A window robot's suction fan needs a housing that carries its motor and leads the exhaust up past it; 100,000 are made a year. On the fan's axis, heights in mm from the glass, a closed impeller of radius 32.8 turns at 24,000 rpm, anticlockwise seen from above, between z 31 and 43.5, passing 2 l/s of damp air. The motor, 36 across and giving off about 8 W, stands at z 47 with a 13 mm spigot and two M3 screws 25 apart; its lead leaves toward +y at z 51. Below, a cover with its upper face at z 29.2 has a spigot of radius 36 and four 2.9 mm screws at radius 43.5, 39° either side of x. Above, a skirt reaches down to z 52, its outline drawn tight round circles of radius 20.2 at the axis and 11.8 at x ±24.

The motor's heat and a rotor at 400 turns a second decide the material: PA6-GF30 stays stiff when warm. Moulding gives the housing, motor seat and air passage in one piece.

The round wall is 1.8 mm thick with a radius of 38 mm, which leaves the impeller about 3 mm all round. The 2 mm top centres the motor's spigot in a 13.1 mm hole.

Air leaves through two windows in the top, one on each side of the motor. Behind each, a tongue reaches in to radius 34.5 mm, still 1.6 mm from the impeller, and turns the swirl upward.

A flue with walls of about 1.3 mm then leads the air along the motor, which it cools. It stands up to z 55 and takes in 3 mm of the skirt with 0.2 mm of play, so most of the exhaust stays off the electrics. A notch in the flue lets the motor's lead out. Left open, it would also let damp air out beside the lead, through 6 mm by 1.8 mm below the skirt; so a dab of neutral-cure silicone round the lead fills the notch, flush with the flue's rim and inner face, before the skirt goes on. The skirt's play leaks more: 176 mm round by 0.2 mm is 35 mm², against 11 mm² at the notch. The skirt's designer is therefore asked for a strip of soft closed-cell foam, 3 mm thick and 5 mm high, stuck round the outside of the skirt, 1.5 mm above its lower edge, so that the flue's rim presses 1.5 mm into it. The skirt doesn't have this strip yet, and until it does, damp air still leaks out there.

CAD program (CadQuery, mm):

```python
"""Fan housing."""

import math
import cadquery as cq

DRAFT = 1
SEAT_DRAFT = 0.6  # ribs, bores and slots
WALL = 2
SCREW_CLEAR = 3.2
EAR_R, EAR_T = 4.2, 1.8
CHAMBER_TOP = 26
COVER_Z = CHAMBER_TOP + 1.4
HOUSING_Z = COVER_Z + EAR_T
HOUSING_R, HOUSING_TOP = 38, 47
FAN_EAR_R, FAN_EAR_ANGLES = 43.5, (39, 141, 219, 321)
FLUE = [(24, 0, 13.3), (0, 0, 21.7), (-24, 0, 13.3), (0, 0, 21.7)]  # the exhaust's way, round the motor
FLUE_WALL = 1.4
FLUE_TOP = 55
OUTLET_R, TONGUE_R, TONGUE_ANGLE = 26, 34.5, 31
FAN_LEAD_Z = 51
SHROUD_Z = 31
FAN_SPIGOT = 13
FAN_PCD = 25
CASE_WALL = 1.8


def polar(r, angle):
    return r * math.cos(math.radians(angle)), r * math.sin(math.radians(angle))


def lean(height, draft=DRAFT):
    return abs(height) * math.tan(math.radians(draft))


FAN_EARS = [polar(FAN_EAR_R, a) for a in FAN_EAR_ANGLES]


def belt(z, circles, inset=0):
    """The outline of a belt drawn tight, anticlockwise, round circles (x, y, r)."""
    pairs = list(zip(circles, circles[1:] + circles[:1]))
    ways = [math.atan2(b[1] - a[1], b[0] - a[0]) - math.acos((a[2] - b[2]) / math.dist(a[:2], b[:2])) for a, b in pairs]
    on = lambda c, way: (c[0] + (c[2] - inset) * math.cos(way), c[1] + (c[2] - inset) * math.sin(way))
    outline = cq.Workplane("XY", origin=(0, 0, z)).moveTo(*on(circles[0], ways[-1]))
    for k, (a, b) in enumerate(pairs):
        wrap = (ways[k] - ways[k - 1]) % math.tau
        outline = outline.threePointArc(on(a, ways[k] - wrap / 2), on(a, ways[k])).lineTo(*on(b, ways[k]))
    return outline.close()


def belt_prism(circles, z0, z1, inset=0, draft=DRAFT):
    """From z0 to z1, narrowing by the draft."""
    ends = [belt(z0, circles, inset).val(), belt(z1, circles, inset + lean(z1 - z0, draft)).val()]
    return cq.Workplane(obj=cq.Solid.makeLoft(ends, True))


def lug(x, y, way, r, reach=6):
    """A lug of radius r, running back from (x, y) against the way it points."""
    back = polar(reach, way)
    return [(x, y, r), (x - back[0], y - back[1], r)]


def pegs(places, z0, z1, d):
    """Round holes, d across."""
    return cq.Workplane("XY", origin=(0, 0, z0)).pushPoints(places).circle(d / 2).extrude(z1 - z0)


def turned(points):
    """A profile of (radius, z) points, revolved."""
    return cq.Workplane("XZ").polyline(points).close().revolve(360, (0, 0, 0), (0, 1, 0))


def fan_outlets():
    """Two windows in the housing's top, one at each end of the flue."""
    z = HOUSING_TOP - 4.5
    middle = turned([(0, z), (OUTLET_R, z), (OUTLET_R + lean(HOUSING_TOP - z), HOUSING_TOP), (0, HOUSING_TOP)])
    return belt_prism(FLUE, z, HOUSING_TOP, FLUE_WALL + 0.1).cut(middle)


less = lean(HOUSING_TOP - HOUSING_Z)
inner, ceiling = HOUSING_R - CASE_WALL, HOUSING_TOP - WALL

room = turned([(0, HOUSING_Z), (inner, HOUSING_Z), (inner - lean(ceiling - HOUSING_Z), ceiling), (0, ceiling)])
room = room.faces(">Z").edges().fillet(2)
# a tongue behind each outlet turns the swirl up into it
for way in (TONGUE_ANGLE, TONGUE_ANGLE + 180):
    tongue = lug(*polar(HOUSING_R, way), way, 0.6, HOUSING_R - TONGUE_R - 0.6)
    room = room.cut(belt_prism(tongue, SHROUD_Z, ceiling, 0, -SEAT_DRAFT))

housing = turned([(0, HOUSING_Z), (HOUSING_R, HOUSING_Z), (HOUSING_R - less, HOUSING_TOP), (0, HOUSING_TOP)])
housing = housing.faces(">Z").edges().fillet(4)
for place, way in zip(FAN_EARS, FAN_EAR_ANGLES):
    housing = housing.union(belt(HOUSING_Z, lug(*place, way, EAR_R, 8)).extrude(EAR_T))
housing = housing.cut(pegs(FAN_EARS, HOUSING_Z, HOUSING_Z + EAR_T, SCREW_CLEAR))

# the flue leads the exhaust along the motor, which it cools, and past the electrics; it is notched for the motor's lead,
# round which silicone fills the notch at assembly
notch_z = FAN_LEAD_Z - 0.8
notch_top = 6 + 2 * lean(FLUE_TOP - notch_z, 5)
notch = (
    cq.Workplane("XY", origin=(0, FLUE[1][2], notch_z))
    .rect(6, 6)
    .workplane(offset=FLUE_TOP - notch_z)
    .rect(notch_top, notch_top)
    .loft(ruled=True)
)
housing = (
    housing.union(belt_prism(FLUE, HOUSING_TOP - 3, FLUE_TOP, 0, SEAT_DRAFT))
    .cut(belt_prism(FLUE, HOUSING_TOP, FLUE_TOP, FLUE_WALL, -SEAT_DRAFT))
    .cut(notch)
    .cut(room)
    .cut(fan_outlets())
)

# the motor's spigot, with a lead-in chamfer, and its screws
spigot_r = (FAN_SPIGOT + 0.1) / 2
mouth = turned([(0, HOUSING_TOP), (spigot_r + 0.4, HOUSING_TOP), (spigot_r - 0.1, HOUSING_TOP - 0.5), (0, HOUSING_TOP - 0.5)])
housing = (
    housing.cut(pegs([(0, 0)], ceiling, HOUSING_TOP, FAN_SPIGOT + 0.1))
    .cut(mouth)
    .cut(pegs([(s * FAN_PCD / 2, 0) for s in (1, -1)], ceiling, HOUSING_TOP, 3.4))
)

result = housing
```
